On the shoulder of a back-support vest a 25 mm strap must slide freely, away from clothing and hair, and this piece roofs it over. Take the datum on the strap's line at the middle of a webbing bridge that reaches 12.5 mm forward; the strap's lock begins at 179.5 mm. Distances from the datum are measured along the pad's underside, as on its flat pattern; the strips stand 5.4 mm above that. The piece rests on two raised strips, 7 mm wide, 3 mm high and 28 mm apart. A sewn lap in the strap, 2.35 mm thick, reaches 21.5 mm from the datum and slides up to 24 mm further, or right back out of the passage when the strap is let go. The shoulder bends the passage by about 100 degrees. The strap pulls with up to 200 N but should not load the roof. Make 3,000 a year, fit for machine washing.

The roof only has to keep the strap covered and in line, so 1 mm cloth is enough. It is cut flat by laser and takes its curve when sewn to the curved pad.

It is 42 mm wide, the outer width of the two strips, so that one row of stitches 3 mm inside each long edge catches both cloth and strip and stays clear of the passage. The length is 160 mm on the centre line of the pad's pattern, from 16.5 to 176.5 mm. The middle of the cloth lies 5.4 + 3 + 0.5 = 8.9 mm above that pattern, and round a bend of 102 degrees this adds 8.9 x 1.78 = 16 mm, so the flat blank is cut 176 mm long. That leaves 3 mm to the lock, and at least 1.8 mm to the bridge at the nearer corner of the rear hem, which is cut 6 degrees off square.

The lap runs in and out at the rear hem. Under the roof it has 0.65 mm of height to spare, so it doesn't rub its thread against the cover.

The model, in CadQuery:

```python
"""Left shoulder cover. The roof of the tunnel in which the pull strap slides.

Drawn as worn: the origin is at hip height in the wearer's middle plane, he faces -y, and z is up. The brief's datum is on_line(226.5).
The outline is measured on the pad's underside. The flat blank is 16 mm longer, since the cloth lies higher round the bend."""

import math
import cadquery as cq

PAD_T = 5  # face cloth laminated on the roll to an open 3D spacer knit, and cut as one
CLOTH_T = 1.0
TAPE_T = 0.4
PAD_TOP = PAD_T + TAPE_T
BACK_SEAT = (0, 122, 300, 180, 13, 0)
LINE_FOOT, LINE_HEADING = (-47, 104), 105  # the line of pull: spring, keeper, tunnel and lock lie on it


def on_line(along, outward=0):
    """A point of the back pattern, measured on the line of pull."""
    c, s = math.cos(math.radians(LINE_HEADING)), math.sin(math.radians(LINE_HEADING))
    return LINE_FOOT[0] + along * c - outward * s, LINE_FOOT[1] + along * s + outward * c


BACK_FOLDS = [
    (-54, 112, 90, 23, 135), (*on_line(212), 95, 39, 40), (*on_line(248), 105, 20, 75), (*on_line(283), 109, 17, 90),
    (*on_line(318), 107, 23, 65), (*on_line(352), 104, 28, 50), (*on_line(384), 105, 20, 60)]  # up over the shoulder


def heading(degrees):
    return cq.Vector(math.cos(math.radians(degrees)), math.sin(math.radians(degrees)), 0)


def place(frame, point, height):
    """The place in space of a point of the pattern, at a height over it."""
    return cq.Vector(*(frame * cq.Location(cq.Vector(point[0], point[1], height))).toTuple()[0])


class Fold:
    """Cloth that lies in the frame `before` rolls about an axis. start, way and width give the rolled strip in the pattern."""

    def __init__(self, before, u, v, across, angle, radius):
        self.before, self.angle = before, angle
        self.way = heading(across)
        self.width = math.radians(angle) * radius
        self.start = cq.Vector(u, v, 0) - self.way * (self.width / 2)
        self.centre = self.start - cq.Vector(0, 0, radius)
        self.after = self.frame(self.width)

    def depth(self, point):
        return (cq.Vector(point[0], point[1], 0) - self.start).dot(self.way)

    def frame(self, depth):
        """The pattern's frame where it touches the roll, that far into the fold."""
        axis = cq.Vector(-self.way.y, self.way.x, 0)
        turn = cq.Location(cq.Vector(0, 0, 0), axis, self.angle * depth / self.width)
        return self.before * cq.Location(self.centre) * turn * cq.Location(self.centre * -1 - self.way * depth)

    def crossing(self, depth, outward):
        """The point that far into the fold, on a parallel to the line of pull."""
        along = (depth - self.depth(on_line(0, outward))) / self.way.dot(heading(LINE_HEADING))
        return on_line(along, outward)

    def rail(self, near, far, height):
        """A straight line of the pattern, rolled."""
        depths = self.depth(near), self.depth(far)
        count = 5 + round(abs(self.angle * (depths[1] - depths[0]) / self.width) / 10)
        shares = [k / count for k in range(count + 1)]
        points = []
        for share in shares:
            point = [a + (b - a) * share for a, b in zip(near, far)]
            points.append(place(self.frame(self.depth(point)), point, height))
        return cq.Edge.makeSpline(points, parameters=shares)


TUNNEL, TUNNEL_SLANT = (243, 403), 6  # its ends, and how far the rear hem is off square
WELT_T = 3.0
COVER_HALF = 21

low = PAD_TOP + WELT_T
thickness = CLOTH_T
heights = (low, low + thickness)
sides = (-COVER_HALF, COVER_HALF)


def rolled(fold, *rims):
    """The faces of a rolled patch between two rims: under, over and at the rims."""
    rails = [[fold.rail(near, far, h) for h in heights] for near, far in rims]
    return [cq.Face.makeRuledSurface(*pair) for pair in [*zip(*rails), *rails]]


def wall(frame, start, end):
    """The cut edge of a flat patch."""
    return cq.Face.makeRuledSurface(*[cq.Edge.makeLine(place(frame, start, h), place(frame, end, h)) for h in heights])


def flat(frame, near, far):
    """The faces of a flat patch: under, over and at the two sides."""
    corners = [near[0], far[0], far[1], near[1]]
    faces = [cq.Face.makeFromWires(cq.Wire.makePolygon([place(frame, c, h) for c in corners], close=True)) for h in heights]
    return faces + [wall(frame, *rim) for rim in zip(near, far)]


x, y, z, yaw, pitch, roll = BACK_SEAT
frame = (cq.Location(cq.Vector(x, y, z), cq.Vector(0, 0, 1), yaw)
         * cq.Location(cq.Vector(0, 0, 0), cq.Vector(1, 0, 0), 90 + pitch)
         * cq.Location(cq.Vector(0, 0, 0), cq.Vector(0, 0, 1), roll))
folds = []
for row in BACK_FOLDS:
    folds.append(Fold(frame, *row))
    frame = folds[-1].after
folds = folds[2:]  # the tunnel begins in the third

# the slanted rear hem closes a three-cornered patch
slant = math.tan(math.radians(TUNNEL_SLANT))
inner, outer = [on_line(TUNNEL[0] + slant * side, side) for side in sides]
near = [folds[0].crossing(folds[0].depth(outer), -COVER_HALF), outer]
skin = rolled(folds[0], (inner, outer), (inner, near[0]))

# rolled and flat patches by turns, up over the shoulder
for fold, following in zip(folds, [*folds[1:], None]):
    far = [fold.crossing(fold.width, side) for side in sides]
    skin += rolled(fold, *zip(near, far))
    if following:
        near = [following.crossing(0, side) for side in sides]
    else:
        near = [on_line(TUNNEL[1], side) for side in sides]
    skin += flat(fold.after, far, near)
skin.append(wall(folds[-1].after, *near))

piece = cq.Solid.makeSolid(cq.Shell.makeShell(skin)).fix()

result = cq.Workplane(obj=piece).clean()
```
